This tank holds the clean water of a carpet extractor and carries the dirty-water tank. Datum: floor, centre line and front of the machine; x sideways, y rearward, z up.

- Hold at least 50 L at up to 60 °C, and carry 650 N on top.
- Rest on a rim rising 5° rearward from z 300 at y 0. The upper tank sits on a parallel plane from z 534, located by 10 mm dowels at x ±178, y 224.
- Swing forward 131° when empty on 8 mm pins at y 54, z 279. They pass through ears of 31 mm radius with inner faces at x ±186.
- Back wall at y 626, with M6 threads at x ±80, z 500 for a housing 270 wide.
- Clear a 48 mm vertical hose at x 8, y 579 to 590, and a drain hose dipping to z 522 at x 235, y 190.
- Fill opening 216 × 58 at y 150; 3/8 outlet underneath at x −70, y 169.
- M5 threads underneath at x −8, y 149 and 398, for the clips of the wiring.
- 2,000 a year.

A closed, water-filled body with a hinge and several hollows suits rotational moulding in HDPE: one 5 mm wall, no core to withdraw from its inside, and a modest tool for 2,000 a year.

The hinge knuckle is 366 mm wide, leaving 3 mm to each ear. Its pin holes are blind, as are the sockets for threads and dowels, so none of them can leak. The front underside is bevelled to swing past the ears.

A notch 100 mm wide, starting at y 490, clears the vertical hose by 18 mm at its nearer side. A cut in one top corner takes the drain hose.

The fill opening is routed and the 26 mm outlet hole drilled after moulding. The volume is about 70 L; the roof rises rearward, so about 64 L fits below the fill opening.

The model, in CadQuery:

```python
"""Solution tank."""

import math
import cadquery as cq

WALL = 5
RAKE, LOW_SEAM_Z, HIGH_SEAM_Z = 5, 300, 534  # both seams rise to the rear
HALF_W, WAIST_Z, SIDE_R = 283, 570, 15000  # crowned sides of the tanks
BACK_Y, BACK_Z, BACK_R, CORNER_R = 777, 810, 2000, 32
CREASE_X, FLANK_X, CROWN = 218, 281, 14
CREASE = [(23, 220), (52, 380), (85, 540), (117, 660), (153, 765), (182, 821), (219, 859), (275, 885), (380, 912), (500, 928), (650, 937), (800, 941)]
FLANK = [(124, 220), (150, 380), (176, 540), (200, 655), (224, 750), (243, 793), (269, 821), (314, 838), (400, 854), (510, 871), (650, 889), (800, 901)]
DECK_Z = 870
RIDGE_FOOT = 576
HOUSING_X, HOUSING_Y = 135, 626
HINGE_Y = 54
HINGE_Z = 279
KNUCKLE_X = 183
EAR_R = 31
PIN_D = 8
PIN_IN = 36
PIPE_NOTCH = 490
FILL_Y, FILL_SIZE, FILL_R = 151, (216, 58), 14
X, Y = cq.Vector(1, 0, 0), cq.Vector(0, 1, 0)
SIDES = (-1, 1)


def tan(degrees):
    return math.tan(math.radians(degrees))


def tipped(x, y, z, angle=0):
    """A plane through a point, turned about X from level: at 90 it faces the front, at -90 the rear."""
    a = math.radians(angle)
    return cq.Plane((x, y, z), (1, 0, 0), (0, -math.sin(a), math.cos(a)))


def sideways(side, x, y, z):
    return cq.Plane((side * x, y, z), Y, X * side)


def at(plane, u=0, v=0, h=0, under=False):
    """The same plane with its origin moved; under turns it over."""
    return cq.Plane(plane.toWorldCoords((u, v, h)), plane.xDir, plane.zDir * (-1 if under else 1))


LOW_SEAM, HIGH_SEAM = tipped(0, 0, LOW_SEAM_Z, RAKE), tipped(0, 0, HIGH_SEAM_Z, RAKE)
APRON = tipped(0, 72, 358, 79)
SPINE = tipped(0, HOUSING_Y, 0, -90)  # the wall of both tanks that carries the control housing
SUMP = at(LOW_SEAM, -70, 170, under=True)
SOLUTION_SEATS = [at(SPINE, s * 80, -500) for s in SIDES]
DOWELS = [at(HIGH_SEAM, s * 178, 225) for s in SIDES]
PINS = [sideways(s, KNUCKLE_X, HINGE_Y, HINGE_Z) for s in SIDES]
LOOM_SEATS = [at(LOW_SEAM, -8, v, under=True) for v in (150, 400)]


def outline(corners, w=0):
    """A closed wire through corners (u, v, radius), grown by w."""
    points = [cq.Vector(u, v, 0) for u, v, _ in corners]
    face = cq.Face.makeFromWires(cq.Wire.makePolygon(points, close=True))
    for point, (_, _, radius) in zip(points, corners):
        if radius:
            vertex = min(face.Vertices(), key=lambda p: (p.Center() - point).Length)
            face = face.fillet2D(radius, [vertex])
    wire = face.outerWire()
    return wire.offset2D(w, "intersection")[0] if w else wire


def rounded(width, height, radius):
    """The corners of a rounded rectangle."""
    u, v = width / 2, height / 2
    return [(-u, -v, radius), (u, -v, radius), (u, v, radius), (-u, v, radius)]


def recess(plane, width, height, depth, corner, edge, w, draft=(1, 1)):
    """A drafted recess with its floor on the plane, grown by w."""
    sections = []
    for level in (-w, depth):
        more = [level * tan(d) + w * math.hypot(1, tan(d)) for d in draft]
        section = outline(rounded(width + 2 * more[0], height + 2 * more[1], corner + min(more)))
        sections.append(section.moved(at(plane, h=level).location))
    tool = cq.Workplane(obj=cq.Solid.makeLoft(sections, True))
    return tool.faces(cq.selectors.DirectionMinMaxSelector(plane.zDir, False)).edges().fillet(edge + w)


def prism(corners, half, w=0, plane=cq.Plane.YZ(), edge=0):
    """An outline of corners (u, v, radius), drawn out to both sides and grown by w."""
    start = at(plane, h=-half - w)
    tool = cq.Workplane(start).add(outline(corners, w).moved(start.location)).toPending().extrude(2 * (half + w))
    if edge:
        tool = tool.faces(cq.selectors.ParallelDirSelector(plane.zDir)).edges().fillet(edge + w)
    return tool


def socket(plane, d, depth, w, edge=3):
    """A blind hole left by a core pin, grown by w."""
    pin = cq.Workplane(at(plane, h=-depth - w)).circle(d / 2 + w).extrude(depth + w + 1)
    return pin.faces(cq.selectors.DirectionMinMaxSelector(plane.zDir, False)).edges().fillet(edge + w)


def beyond(plane, w):
    """All that lies in front of a plane, grown by w."""
    return cq.Workplane(at(plane, h=-w)).box(2400, 2400, 1000, centered=(True, True, False))


def rim(radius, w):
    """What a rim's radius is at the depth w. Inside, the melt rounds every corner."""
    return max(radius - 0.8 * w, 0.4 * w)


def cut(body, tool, radius=0):
    """Cuts the tool out of the body and rounds the rim that it leaves."""
    result = body.cut(tool)
    if not radius:
        return result
    known = cq.Compound.makeCompound(body.edges().vals() + tool.edges().vals())

    def on_rim(edge):
        points = [edge.positionAt(t) for t in (0.35, 0.6)]
        return any(cq.Vertex.makeVertex(*p.toTuple()).distance(known) > 0.01 for p in points)

    return result.edges().filter(on_rim).fillet(radius)


def core_pins(body, places, d, depth, w):
    """Blind holes for inserts and pins. The melt gathers a little thicker on their cores."""
    for place in places:
        body = cut(body, socket(place, d, depth, 1.07 * w), 0.25 * w)
    return body


def sheet(rails, w):
    """A smooth surface through rails of points, moved inward by w."""
    face = cq.Face.makeSplineApprox(rails, tol=0.2, minDeg=3)
    return sheet([[p - face.normalAt(p) * w for p in rail] for rail in rails], 0) if w else face


def stations():
    crease, flank = (cq.Edge.makeSpline([cq.Vector(0, y, z) for y, z in line]) for line in (CREASE, FLANK))
    return [(crease.positionAt(k / 40), flank.positionAt(k / 40), X.cross(crease.tangentAt(k / 40))) for k in range(41)]


def front(w):
    """The crowned face that sweeps up the front and over the top."""
    return sheet([[p + X * x + out * (CROWN * (1 - (x / CREASE_X) ** 2)) for p, _, out in stations()] for x in range(-300, 301, 150)], w)


def skin(w):
    """The outside that both tanks share."""
    across = [k / 5 - 0.25 for k in range(8)]
    corner = sheet([[p + X * (CREASE_X + (FLANK_X - CREASE_X) * t) + (q - p) * (0.4 * t + 0.6 * t * t) for p, q, _ in stations()] for t in across], w)

    def side(s, degrees):
        a = math.radians(degrees)
        return s * (HALF_W - SIDE_R + (SIDE_R - w) * math.cos(a)), WAIST_Z + (SIDE_R - w) * math.sin(a)

    back = cq.Workplane("ZY", origin=(300, BACK_Y - BACK_R, BACK_Z)).circle(BACK_R - w).extrude(600)
    body = (
        cq.Workplane("XZ")
        .moveTo(*side(-1, -1.28))
        .threePointArc(side(-1, 0.12), side(-1, 1.52))
        .lineTo(*side(1, 1.52))
        .threePointArc(side(1, 0.12), side(1, -1.28))
        .close()
        .extrude(-800)
        .intersect(back)
        .edges()
        .filter(lambda e: e.Center().y > 600 and abs(e.Center().x) > CREASE_X)
        .fillet(CORNER_R - w)
    )
    for surface in (front(w), corner, corner.mirror("YZ")):
        body = cq.Workplane(obj=max(body.val().split(surface).Solids(), key=lambda s: s.Volume()))
    ridge = cq.Workplane("XY").box(600, 200, 200, centered=False).translate((-300, RIDGE_FOOT + 90, DECK_Z + 8))
    return (
        body.cut(ridge)
        .edges()
        .filter(lambda e: e.Center().y < 500 and e.BoundingBox().zlen > 500)
        .fillet(16 - w)
    )


def notch(w):
    """The room of the control housing in the back of both tanks."""
    x = HOUSING_X + 2
    return prism([(-x, HOUSING_Y, 30), (x, HOUSING_Y, 30), (x, 900, 0), (-x, 900, 0)], 1100, w, cq.Plane.XY())


def shield_relief(w):
    """What is set back below and beside the U-shaped shield on the front of the solution tank."""
    block = cq.Workplane("XY").box(580, 160, 290).translate((0, 60, 385))
    relief = min(block.val().split(front(w + 6)).Solids(), key=lambda s: s.Center().y)
    sections = []
    for level in (-45, 25):
        section = outline([(-185, 0, 125), (185, 0, 125), (262, 400, 0), (-262, 400, 0)], -level - w * math.sqrt(2))
        sections.append(section.moved(at(tipped(0, 22, 300, 79), h=level).location))
    return cq.Workplane(obj=relief).cut(cq.Workplane(obj=cq.Solid.makeLoft(sections)))


def solution_form(w=0):
    tank = skin(w)
    tank = cut(tank, recess(at(APRON, 0, 200), 296, 400, 80, 72, 5, w, (26, 34)), rim(12, w))
    tank = cut(tank, beyond(at(HIGH_SEAM, h=100), w))
    tank = cut(tank, notch(w), rim(9, w))
    tank = cut(tank, prism([(-50, PIPE_NOTCH, 25), (50, PIPE_NOTCH, 25), (50, 700, 0), (-50, 700, 0)], 1100, w, cq.Plane.XY()), rim(12, w))
    tank = cut(tank, prism([(205, 0, 27), (205, 285, 27), (261, 285, 27), (261, 185, 10), (340, 155, 27), (340, 0, 27)], 50, w, tipped(0, 0, 566), 24), rim(8, w))
    tank = cut(tank, beyond(HIGH_SEAM, w), rim(6.5, w))
    tank = cut(tank, shield_relief(1.06 * w))  # the melt gathers in the step
    clear = HINGE_Z + EAR_R  # bevelled in front to swing past the base's ears
    under = beyond(at(LOW_SEAM, under=True), w).union(
        prism([(-40, 0, 0), (-40, clear + 60, 0), (80, clear, 60), (200, clear, 0), (200, 0, 0)], 400, w)
    )
    under = cut(under, prism([(-10, 400, 0), (-10, 286, 12), (36, 254, 24), (79, 254, 24), (79, 400, 0)], KNUCKLE_X, -w, edge=8), 3 + w)
    tank = cut(tank, under, rim(6.5, w))
    tank = core_pins(tank, SOLUTION_SEATS, 7, 12, w)
    tank = core_pins(tank, LOOM_SEATS, 6, 10, w)
    tank = core_pins(tank, DOWELS, 10.6, 19, w)
    return core_pins(tank, PINS, PIN_D + 0.6, PIN_IN + 4, w)


drain = cq.Workplane(at(SUMP, h=-8)).circle(26 / 2).extrude(9)
filler = prism(rounded(*FILL_SIZE, FILL_R), 7, plane=at(HIGH_SEAM, 0, FILL_Y))

result = solution_form().cut(solution_form(WALL)).cut(drain).cut(filler)
```
